A sweeper's roller hood trails on swinging links under the chassis. Each free link hangs on a pin between two of these parts, 92 mm apart inside. Sizes are in mm from the pin's axis.

- Pin: 10 diameter, level, across the machine.
- The link, 30 wide at its eye, swings rearward and down from the pin.
- Above: the deck's underside, at 280.
- Ahead: the rear face of a cross tube at 50, between heights 220 and 280. Below the tube, a sheet bulkhead has its rear face at 58.5 and runs down past the pin; it needs support.
- During assembly another pin, with a 16 mm head, must pass sideways at 29 ahead and 230 up.
- Load: if the hood snags on the road, the wheels' full push puts 950 N level on each part at the pin.
- Wet grit; 400 a year.

The pin hangs 280 mm below the deck and is pulled fore and aft, so the part is a plate standing in that plane: stiff where the load acts, and cheap to cut. It is 4 mm S235, laser-cut, welded to deck and cross tube, and powder-coated afterwards.

It tapers far less than the bending moment, because its front edge follows the bulkhead. At the deck it is 85 mm wide, just under the tube 90 mm, and at the pin still 76 mm, where it ends in a 15 mm corner radius. The front edge steps forward by 8.5 mm under the tube to meet the bulkhead, which is welded to it and in turn steadies the plate sideways.

A 22 mm hole lets the other pin's 16 mm head through with 3 mm all round. This is the weakest section. Even if the deck weld alone held, 950 N × 230 mm on 82 mm of plate less that hole gives about 80 MPa, far below the steel's 235.

The pin hole is 10.2 mm. Powder coat, 0.06 to 0.1 mm thick, would take 0.12 to 0.2 mm of that and leave the pin 0.08 mm of play at best, too little through two welded plates. So each pair must be welded up on a straight 10 mm bar, and the holes plugged for coating; the pin then slides in, greased against the wet.

CAD program (build123d, mm):

```python
"""Link hanger, lying flat: from the pin's axis, x runs rearward and y up."""

from build123d import *

RAIL = (40, 60, 2.5)
FRAME_Z, DECK_T = 410, 6
DECK_Z = FRAME_Z + RAIL[1] + DECK_T
CROSS_X = (-1010, -655, -300, 15)
BULKHEAD_X = -1000
BULKHEAD_T = 1.5
CHANNEL_T = 4
LIFT_EYE = (-194, 70)
PIN_D = 10
HOOD_PIVOTS = [(-775, 0, 350), (-940, -150, 190), (-940, 150, 190)]


def plane(axis, at):
    """The sketch plane across an axis. Points on it are (y, z) across X, (x, z) across Y and (x, y) across Z."""
    return {"X": Plane.YZ.offset(at), "Y": Plane.XZ.offset(-at), "Z": Plane.XY.offset(at)}[axis]


def outline(corners):
    """A sketch through corners (u, v) or (u, v, radius); a list among them is a spline."""
    runs = [c if isinstance(c, list) else [c[:2]] for c in corners]
    with BuildSketch(mode=Mode.PRIVATE) as sketch:
        with BuildLine():
            for run, following in zip(runs, runs[1:] + runs[:1]):
                if len(run) > 1:
                    Spline(*run)
                Line(run[-1], following[0])
        make_face()
        for u, v, radius in (c for c in corners if isinstance(c, tuple) and len(c) == 3):
            fillet(sketch.vertices().sort_by_distance((u, v, 0))[0], radius)
    return sketch.sketch


def circles(centres, diameter):
    with BuildSketch(mode=Mode.PRIVATE) as sketch:
        with Locations(*centres):
            Circle(diameter / 2)
    return sketch.sketch


def pad(axis, start, end, shape, mode=Mode.ADD):
    """Extrudes a sketch, or an outline's corners, along an axis."""
    sketch = outline(shape) if isinstance(shape, list) else shape
    return extrude(plane(axis, min(start, end)) * sketch, abs(end - start), dir=getattr(Axis, axis).direction, mode=mode)


def pocket(axis, start, end, shape):
    pad(axis, start, end, shape, Mode.SUBTRACT)


def holes(axis, start, end, diameter, centres=((0, 0),)):
    pocket(axis, start, end, circles(centres, diameter))


PIN_HOLE = PIN_D + 0.2


def cheek_plate(corners, pins):
    with BuildPart() as plate:
        pad("Z", 0, CHANNEL_T, corners)
        holes("Z", 0, CHANNEL_T, PIN_HOLE, pins)
    return plate.part


x, _, z = HOOD_PIVOTS[1]
wall, member, deck = BULKHEAD_X + BULKHEAD_T - x, CROSS_X[0] + RAIL[0] / 2 - x, DECK_Z - DECK_T - z
with BuildPart() as hanger:
    add(cheek_plate([(member, deck), (member, FRAME_Z - z), (wall, FRAME_Z - z), (wall, -17), (16, -17, 15), (35, deck)], [(0, 0)]))
    holes("Z", 0, CHANNEL_T, 22, [(HOOD_PIVOTS[0][0] + LIFT_EYE[0] - x, HOOD_PIVOTS[0][2] + LIFT_EYE[1] - z)])  # the actuator's pin passes here

result = hanger.part
```
